This body hangs on a palletizing robot's forearm, holds the tool's drive and is kept level by a rod. Origin on the pivot axis y; front −x, z up; mm.
- Forearm: 82 thick, nose radius 40; swings from 26° above level to 96° below. There a buffer on it, 40 across at y 68, strikes the rear edge of the horn that carries the rod pin, 82 from the pivot; it gives for 9° more, and the fork must clear the forearm that far.
- Pivot shafts: 40 across, from both sides; flanges seat at y ±68, four M4 on 54.
- Tool axis at x −125. Reducer from below on z −31: pilot 94, six M6 on 85, 6 mm dowel. Motor from above on z −13: 80 square, spigot 70, four M5 on 90; shaft seal 47 outside.
- Rod pin: 20 across at x −141, z 141, seated at y 117. The rod pulls 750 N at y 132, and 15 kN at an end stop.
- Cables enter from +y through a 28 mm hole at x −96, z 8.
- Payload 30 kg.
- Reducer greased from outside; splash water must run off.
- 300 a year.

Weight here acts at the end of the arm, so the body is A356, sand cast upside down with one core for the motor's pocket and another for the horn's +y side, where the pin's boss and the ribs overhang. It is a tub 150 wide and 68 high. An 18 mm floor carries the motor on top and the reducer beneath, on one axis.

Behind it, two ears about 90 apart clear the forearm by nearly 4 mm a side. They are bored in line for the pivot shafts. A slant in the fork makes room for the forearm's back when it points down.

The rod pulls 66 mm beside the middle of the horn's plate, which bends it sideways by 750 × 0.066 = 50 N m in work and by 15 000 × 0.066 = 990 N m at an end stop. Two ribs, each 18 thick, run from the pin's boss down the plate to resist that. Near the tub's rim they taper out. There the plate is 170 wide and 16.6 thick, and even alone it bears the end stop at 990 000 / (170 × 16.6² / 6) = 127 MPa. A356 yields at about 165 MPa in temper T6 and far lower as cast, so the casting must be hardened to T6.

Water would collect round the sunk reducer bolts. A gutter 10 wide on each side joins them and leads to a 6 mm drain into the fork. A grease port enters at the front and reaches the reducer's middle.

The part in FreeCAD (millimetres):

```python
"""Wrist."""

import math
import FreeCAD as App
import Part
from FreeCAD import Vector

LINK = 760  # upper arm, forearm and both rods, axis to axis; reach 200 + 760 sin 85 + 760 + 125 = 1842
WRIST_OUT = 125  # wrist pivot to J4
FRONT_LEG, FRONT_ANGLE = 200, 135  # short side of the front parallelogram
DRAFT = 1.2
STOCK = 3
LEAD_IN = 0.8
SLIP = 0.02
EDGE = 3
PITCH = {2: 0.4, 3: 0.5, 4: 0.7, 5: 0.8, 6: 1, 8: 1.25, 10: 1.5, 12: 1.75}
TAP_DRILL = {2: 1.6, 3: 2.5, 4: 3.3, 5: 4.2, 6: 5, 8: 6.8, 10: 8.5, 12: 10.2}
CLEAR = {2: 2.4, 3: 3.4, 4: 4.5, 5: 5.5, 6: 6.6, 8: 9, 10: 11, 12: 13.5}
POINT = 140  # drill point
DOWEL_D = 6
DOWEL_DEEP = 9
DOWEL_SLOT_W, DOWEL_FLOAT = DOWEL_D + SLIP, 1  # the pilot alone centres the carrier: the dowel stands in a radial slot, with that much room each way
PLUG_D = 8
PLUG_L = 8
PLUG_DRILL = 7
MARK_W = 3
MARK_DEEP = 1.5
SMALL = dict(flange=8, spigot_d=70, spigot_l=3, circle=90, screw=5, screw_l=16)
J4_MOTOR_RING = (58, 2.5)
J4 = dict(hub=47, bolt=6, bolt_r=42.5, bolt_at=[land + k * 22 for land in (90, 270) for k in (-1, 0, 1)], dowel=(41.5, 30))
PILOT = 4  # depth of the recess that centres each carrier
TOOLING_D = 9
ELBOW_R = 95
NOSE_R = 39
CABLE_HOLE_D = 28
WRIST_W, WRIST_R, WRIST_NOSE, WRIST_CORNER, FORK_W, FORK_X = 150, 34, -190, 18, 90, -44
WRIST_POCKET, J4_MOTOR_Z, J4_SEAT, J4_FACE_Z, J4_PAD_R = (-181, -68, -66, 57), -13, (85, 8), -31, 60
HORN_Y, HORN_R, HORN_ROOT_R, WRIST_CABLE = 58, 22, 30, (-96, 8)
HORN_RIB_W, HORN_RIB_RUN, HORN_RIBS = 18, 60, [((-141, 5), 92), ((-50, 10), 110)]  # foot, and y of the crest
J4_BOLT_SINK, FORK_CLEAR = (13, 8), 107  # diameter, depth; the forearm's angle that the fork clears
GUTTER_W, GUTTER_X, DRAIN_D, WRIST_DRAIN_Y = 10, -75, 6, 26  # on each side a gutter leads from the bolt sinks to a drain into the fork
WRIST_PORT_Z, WRIST_PORT_L, WRIST_RISER = -23, 38, (29, 5, 3)  # grease way to the reducer's middle: radius, width, depth
WRIST_MARK = (66, 77)
HORN_TOOLING = [(-121, 70), (-96, 43)]
INPUT_SEAL = (30, 47, 7)  # DIN 3760
CRANK_BOSS_R = 24
PIVOT_SEAL = (40, 62, 7)  # DIN 3760
EAR_SEAT_Y = 68
TRUNNION_CIRCLE = 54
BOSS_R = 21
EYE_Y = 132
EYE_W = 28
EYE_GAP = 1
EYE_BEARING = dict(bore=20)  # GE20-UK-2RS, 78 kN static; it takes up any tilt of its pin
PIN_DEEP = 25
PIN_SINK_D = 28
PIN_SEAT = 42
PIN_SCREW = 8


def polar(r, degrees, x=0, y=0):
    return x + r * math.cos(math.radians(degrees)), y + r * math.sin(math.radians(degrees))


def near(y, x=0, z=0):
    """The plane at y that faces -y, away from the rod; its sketches are drawn in (x, z)."""
    return App.Placement(Vector(x, y, z), App.Rotation(Vector(1, 0, 0), 90))


def far(y, x=0, z=0):
    """The plane at y that faces the rod side."""
    return App.Placement(Vector(x, y, z), App.Rotation(Vector(1, 0, 0), -90))


def up(z, x=0, y=0):
    return App.Placement(Vector(x, y, z), App.Rotation())


def down(z, x=0, y=0):
    return App.Placement(Vector(x, y, z), App.Rotation(Vector(1, 0, 0), 180))


def rear(x, y=0, z=0):
    """The plane at x that faces the fork; its sketches are drawn in (y, z)."""
    return App.Placement(Vector(x, y, z), App.Rotation(Vector(1, 1, 1), 120))


def placed(shape, *planes):
    """A copy of the shape on each plane."""
    return [shape.transformed(plane.toMatrix()) for plane in planes]


def bolt_circle(plane, radius, angles):
    return [plane * App.Placement(Vector(*polar(radius, a)), App.Rotation()) for a in angles]


def hull(*circles):
    """The outline of a band round circles (x, y, r), given anticlockwise."""
    pairs = list(zip(circles, circles[1:] + circles[:1]))
    normals = [math.degrees(math.atan2(b[1] - a[1], b[0] - a[0]) - math.acos((a[2] - b[2]) / math.dist(a[:2], b[:2]))) for a, b in pairs]
    edges = []
    for (a, b), before, after in zip(pairs, normals[-1:] + normals[:-1], normals):
        edges.append(Part.makeCircle(a[2], Vector(a[0], a[1], 0), Vector(0, 0, 1), before, before + (after - before) % 360))
        edges.append(Part.makeLine(Vector(*polar(a[2], after, *a[:2])), Vector(*polar(b[2], after, *b[:2]))))
    return Part.Wire(edges)


def rectangle(x0, x1, y0, y1, r):
    """The outline of a rectangle with round corners."""
    return hull((x0 + r, y0 + r, r), (x1 - r, y0 + r, r), (x1 - r, y1 - r, r), (x0 + r, y1 - r, r))


def turned(profile):
    """A solid of revolution about Z, from points (r, z)."""
    points = [Vector(r, 0, z) for r, z in profile]
    return Part.Face(Part.makePolygon(points + points[:1])).revolve(Vector(0, 0, 0), Vector(0, 0, 1), 360)


def ring(r0, r1, z0, z1):
    return turned([(r0, z0), (r1, z0), (r1, z1), (r0, z1)])


def drafted(x0, x1, y0, y1, r, z0, z1, draft=DRAFT):
    """A block with round corners, narrowing from z0 to z1 by the foundry's draft."""
    d = abs(z1 - z0) * math.tan(math.radians(draft))
    wide = rectangle(x0, x1, y0, y1, r).translated(Vector(0, 0, z0))
    narrow = rectangle(x0 + d, x1 - d, y0 + d, y1 - d, r - d).translated(Vector(0, 0, z1))
    return Part.makeLoft([wide, narrow], True, True)


def drill_point(d):
    return d / 2 / math.tan(math.radians(POINT / 2))


def drill_depth(size, depth):
    return depth + 2.5 * PITCH[size]


def tapped_hole(size, depth):
    """A blind thread, drilled deeper than it is tapped."""
    core, deep = TAP_DRILL[size], drill_depth(size, depth)
    return turned([(0, 1), (size / 2, 1), (size / 2, -depth), (core / 2, -depth), (core / 2, -deep), (0, -deep - drill_point(core))])


def bore(d, depth, above=1, lead_in=0):
    """A flat-bottomed hole; it also clears what stands above its plane."""
    mouth = [(d / 2 + lead_in, above), (d / 2 + lead_in, 0), (d / 2, -lead_in)] if lead_in else [(d / 2, above)]
    return turned([(0, above), *mouth, (d / 2, -depth), (0, -depth)])


def seat(d, depth):
    """A fitting bore with a lead-in chamfer."""
    return bore(d, depth, lead_in=LEAD_IN)


def drilled_hole(d, depth):
    return turned([(0, 1), (d / 2, 1), (d / 2, -depth), (0, -depth - drill_point(d))])


def groove(plane, start, end, width=MARK_W, depth=MARK_DEEP):
    """A milled groove in the plane, between the centres of its round ends."""
    slot = Part.Face(hull((*start, width / 2), (*end, width / 2))).extrude(Vector(0, 0, depth + 1))
    return slot.transformed((plane * up(-depth)).toMatrix())


FRONT_PIN = polar(FRONT_LEG, FRONT_ANGLE)
INNER_BOSS_Y = EYE_Y - EYE_W / 2 - EYE_GAP
DIAGONALS = (45, 135, 225, 315)


def dowel_slot_ends(unit):
    radius, angle = unit["dowel"]
    return [polar(radius + way * DOWEL_FLOAT, angle) for way in (-1, 1)]


def thread_depth(length, grip, size):
    """How deep a hole is tapped for a screw of that length through that grip."""
    return length - grip + 1.6 * PITCH[size]


def pin_seat(y, x, z):
    """A rod pin's seat in a boss, with the counterbore for its screw from the other side."""
    face = far(y, x, z)
    return (placed(bore(2 * CRANK_BOSS_R + 2, 0, above=2 * STOCK), face)
            + placed(seat(EYE_BEARING["bore"], PIN_DEEP + 2), face)
            + placed(bore(CLEAR[PIN_SCREW], PIN_SEAT), face)
            + placed(bore(PIN_SINK_D, 0, above=40), far(y - PIN_SEAT - 40, x, z)))


FORE_TAPER = math.degrees(math.asin((ELBOW_R - NOSE_R - 1.5) / LINK))
J4_MOTOR_FACE, J4_FACE = up(J4_MOTOR_Z, -WRIST_OUT), down(J4_FACE_Z, -WRIST_OUT)
EAR_SEATS = [near(-EAR_SEAT_Y), far(EAR_SEAT_Y)]
HORN_HOLES = [far(WRIST_W / 2, *p) for p in HORN_TOOLING]
J4_BOLT_SEAT = up(J4_MOTOR_Z - J4_BOLT_SINK[1], -WRIST_OUT)
WRIST_PORT = App.Placement(Vector(WRIST_NOSE + 1, 0, WRIST_PORT_Z), App.Rotation(Vector(0, 1, 0), -90))
WRIST_CABLE_HOLE, WRIST_UNDER = far(WRIST_W / 2, *WRIST_CABLE), down(-WRIST_R, -WRIST_OUT)
J4_SPIGOT_FLOOR, J4_RING_DEEP = up(J4_MOTOR_Z - SMALL["spigot_l"] - 0.5, -WRIST_OUT), 0.8 * J4_MOTOR_RING[1] - 0.5
J4_RING_RADII = [(J4_MOTOR_RING[0] + J4_MOTOR_RING[1]) / 2 + way * 0.68 * J4_MOTOR_RING[1] for way in (-1, 1)]
GUTTER_Z, GUTTER_FROM = J4_MOTOR_Z - J4_BOLT_SINK[1], polar(J4["bolt_r"], J4["bolt_at"][2], -WRIST_OUT)[0]
GUTTERS = [[(GUTTER_FROM, side * J4["bolt_r"]), (GUTTER_X, side * J4["bolt_r"]), (GUTTER_X, side * WRIST_DRAIN_Y)] for side in (-1, 1)]
WRIST_DRAINS, WRIST_DRAIN_L = [rear(FORK_X, side * WRIST_DRAIN_Y, GUTTER_Z + DRAIN_D / 2 - 0.2) for side in (-1, 1)], FORK_X - GUTTER_X


def horn_rib(foot, crest):
    """A rib on the horn's far side, from the pin's boss down to that point."""
    dx, dz = foot[0] - FRONT_PIN[0], foot[1] - FRONT_PIN[1]
    length, root, r = math.hypot(dx, dz), HORN_Y + 8, 30
    slope = math.atan2(crest - root - 6, HORN_RIB_RUN)
    bend, cut_back = length - HORN_RIB_RUN, r * math.tan(slope / 2)
    w = -HORN_RIB_W / 2
    arc_start = Vector(bend + cut_back * math.cos(slope), crest - cut_back * math.sin(slope), w)
    arc_mid = Vector(bend - cut_back + r * math.sin(slope / 2), crest - r + r * math.cos(slope / 2), w)
    arc_end = Vector(bend - cut_back, crest, w)
    before = Part.makePolygon([Vector(0, crest, w), Vector(0, root, w), Vector(length, root, w), Vector(length, root + 6, w), arc_start])
    side = Part.Wire(before.Edges + [Part.Arc(arc_start, arc_mid, arc_end).toShape(), Part.makeLine(arc_end, Vector(0, crest, w))])
    rib = Part.Face(side).extrude(Vector(0, 0, HORN_RIB_W))
    rib = rib.makeFillet(EDGE, [e for e in rib.Edges if e.CenterOfMass.y > root + 7 and e.CenterOfMass.x > 1 and abs(e.CenterOfMass.z) > 1])
    turn = App.Rotation(Vector(0, 1, 0), math.degrees(math.atan2(-dz, dx)))
    return rib.transformed(App.Placement(Vector(FRONT_PIN[0], 0, FRONT_PIN[1]), turn).toMatrix())


def wrist_skin():
    """A tub with two ears, and the ribbed horn for the top rod; a slant in the fork clears the forearm's back."""
    half, top = WRIST_W / 2, FRONT_PIN[1] + HORN_R + 1
    lean = math.tan(math.radians(DRAFT))

    # the horn, from its root inside the tub
    root = 25
    band = Part.Face(hull((0, 0, HORN_ROOT_R), (*FRONT_PIN, HORN_R), (FRONT_PIN[0] - 4, 0, HORN_R + 1))).extrude(Vector(0, 0, half + 1))
    slab = Part.Face(Part.makePolygon([Vector(WRIST_NOSE, y, z) for y, z in (
        (HORN_Y - 1 + root * lean, root), (half - root * lean, root),
        (half - top * lean, top), (HORN_Y - 1 + top * lean, top),
        (HORN_Y - 1 + root * lean, root))])).extrude(Vector(60 - WRIST_NOSE, 0, 0))
    horn = placed(band, near(half + 1))[0].common(slab)
    horn = horn.makeFillet(EDGE - 1, [e for e in horn.Edges if e.CenterOfMass.z > root + 1 and e.BoundBox.YLength < 8])

    # the slant
    slant = drafted(FORK_X - 16, 60, -FORK_W / 2 - 1, FORK_W / 2 + 1, 8, WRIST_R + 1, 0, 2)
    x, z = polar(1, FORK_CLEAR + FORE_TAPER + 90)
    normal = Vector(x, 0, z)
    behind = Part.makeBox(200, 200, 200, Vector(-100, -100, 0))
    slant = slant.cut(placed(behind, App.Placement(normal * (NOSE_R + 0.5), App.Rotation(Vector(0, 0, 1), normal)))[0])

    # the tub, round about the pivot; the ears are faced down to their seats later
    plan = (WRIST_NOSE, 60, -half, half, WRIST_CORNER)
    tub = drafted(*plan, 0, WRIST_R).fuse(drafted(*plan, 0, -WRIST_R))
    tub = tub.makeFillet(EDGE - 1, [e for e in tub.Edges if abs(e.CenterOfMass.z) > WRIST_R - 1])
    tub = tub.cut(Part.makeBox(61, WRIST_W + 2, 2 * WRIST_R + 2, Vector(0, -half - 1, -WRIST_R - 1)))
    half_round = Part.Wire([Part.makeCircle(WRIST_R, Vector(0, 0, 0), Vector(0, 0, 1), -90, 90),
                            Part.makeLine(Vector(0, WRIST_R, 0), Vector(0, -WRIST_R, 0))])
    ears = placed(Part.Face(half_round).extrude(Vector(0, 0, 2 * EAR_SEAT_Y + 4)), near(EAR_SEAT_Y + 2))[0]
    skin = tub.fuse(ears).removeSplitter().fuse(horn).removeSplitter()

    for side in (1, -1):
        skin = skin.cut(drafted(FORK_X - 1, 60, -FORK_W / 2 - 1, FORK_W / 2 + 1, 8, side * (WRIST_R + 1), 0, 2))
    skin = skin.cut(slant)

    pad_h = 1 - WRIST_R - (J4_FACE_Z - PILOT)
    pad = Part.makeCone(J4_PAD_R + 1, J4_PAD_R + 1 - pad_h * math.tan(math.radians(10)), pad_h, Vector(-WRIST_OUT, 0, 1 - WRIST_R), Vector(0, 0, -1))
    skin = skin.fuse(pad).removeSplitter()

    boss = Part.makeCylinder(BOSS_R, INNER_BOSS_Y + STOCK - HORN_Y - 6, Vector(FRONT_PIN[0], HORN_Y + 6, FRONT_PIN[1]), Vector(0, 1, 0))
    ribs = [horn_rib(*rib) for rib in HORN_RIBS]
    skin = skin.fuse(boss.fuse(ribs).removeSplitter()).removeSplitter()

    # the seams between the ribs and the horn's outer face
    seams = []
    for e in skin.Edges:
        c = e.CenterOfMass
        if WRIST_R < c.z < FRONT_PIN[1] - BOSS_R and abs(c.y + c.z * lean - half) < 0.01:
            if min(Part.Vertex(c).distToShape(rib)[0] for rib in ribs) < 0.01:
                seams.append(e)
    return skin.makeFillet(EDGE, seams)


def wrist_room():
    """The J4 motor's pocket."""
    floor = J4_MOTOR_Z + STOCK
    room = drafted(*WRIST_POCKET, WRIST_CORNER - 6, WRIST_R, floor, 1.5)
    return room.makeFillet(3, [e for e in room.Edges if e.CenterOfMass.z < floor + 0.1])


def make_wrist():
    cuts = [wrist_room()]
    cuts += placed(seat(2 * J4["hub"], PILOT), down(J4_FACE_Z - PILOT, -WRIST_OUT))
    width, r = J4_SEAT
    cuts += placed(Part.Face(rectangle(-width / 2, width / 2, -width / 2, width / 2, r)).extrude(Vector(0, 0, STOCK + 1)), J4_MOTOR_FACE)
    cuts += placed(seat(SMALL["spigot_d"], SMALL["spigot_l"] + 0.5), J4_MOTOR_FACE)
    cuts += placed(bore(INPUT_SEAL[0] + 6, 20), J4_MOTOR_FACE)
    cuts += placed(seat(INPUT_SEAL[1], INPUT_SEAL[2] + 0.5), J4_SPIGOT_FLOOR)
    cuts += placed(ring(*J4_RING_RADII, -J4_RING_DEEP, 1), J4_SPIGOT_FLOOR)
    cuts += placed(tapped_hole(SMALL["screw"], thread_depth(SMALL["screw_l"], SMALL["flange"], SMALL["screw"])),
                   *bolt_circle(J4_MOTOR_FACE, SMALL["circle"] / 2, DIAGONALS))

    carrier_bolts = bolt_circle(J4_BOLT_SEAT, J4["bolt_r"], J4["bolt_at"])
    cuts += placed(bore(J4_BOLT_SINK[0], 0, above=J4_BOLT_SINK[1] + STOCK + 1), *carrier_bolts)
    cuts += placed(bore(CLEAR[J4["bolt"]], 15), *carrier_bolts)
    for way in GUTTERS:
        for start, end in zip(way, way[1:]):
            cuts.append(groove(up(0), start, end, GUTTER_W, -GUTTER_Z))
    cuts += placed(drilled_hole(DRAIN_D, WRIST_DRAIN_L), *WRIST_DRAINS)
    cuts.append(groove(J4_FACE, *dowel_slot_ends(J4), DOWEL_SLOT_W, DOWEL_DEEP))

    for face in EAR_SEATS:
        cuts += placed(bore(2 * WRIST_R + 1, 0, above=10), face)
        cuts += placed(seat(PIVOT_SEAL[0], EAR_SEAT_Y), face)
        cuts += placed(tapped_hole(4, 10), *bolt_circle(face, TRUNNION_CIRCLE / 2, DIAGONALS))
    cuts += placed(bore(CABLE_HOLE_D, WRIST_W / 2 - HORN_Y + 4), WRIST_CABLE_HOLE)

    radius, width, depth = WRIST_RISER
    cuts.append(groove(J4_FACE, (0, 0), (-radius, 0), width, depth))
    cuts += placed(drilled_hole(width, WRIST_PORT_Z - J4_FACE_Z), down(J4_FACE_Z, -WRIST_OUT - radius))
    # the thread of a grease plug and the passage behind it
    cuts += placed(bore(PLUG_D, PLUG_L + 3), WRIST_PORT)
    cuts += placed(drilled_hole(PLUG_DRILL, WRIST_PORT_L - 1), WRIST_PORT)
    cuts.append(groove(WRIST_UNDER, *[(0, -y) for y in WRIST_MARK]))
    cuts += placed(bore(TOOLING_D, WRIST_W / 2 - HORN_Y + 1), *HORN_HOLES)
    cuts += pin_seat(INNER_BOSS_Y, *FRONT_PIN)

    wrist = wrist_skin()
    for tool in cuts:
        wrist = wrist.cut(tool)
    return wrist.removeSplitter()


result = make_wrist()
Part.show(result)
```
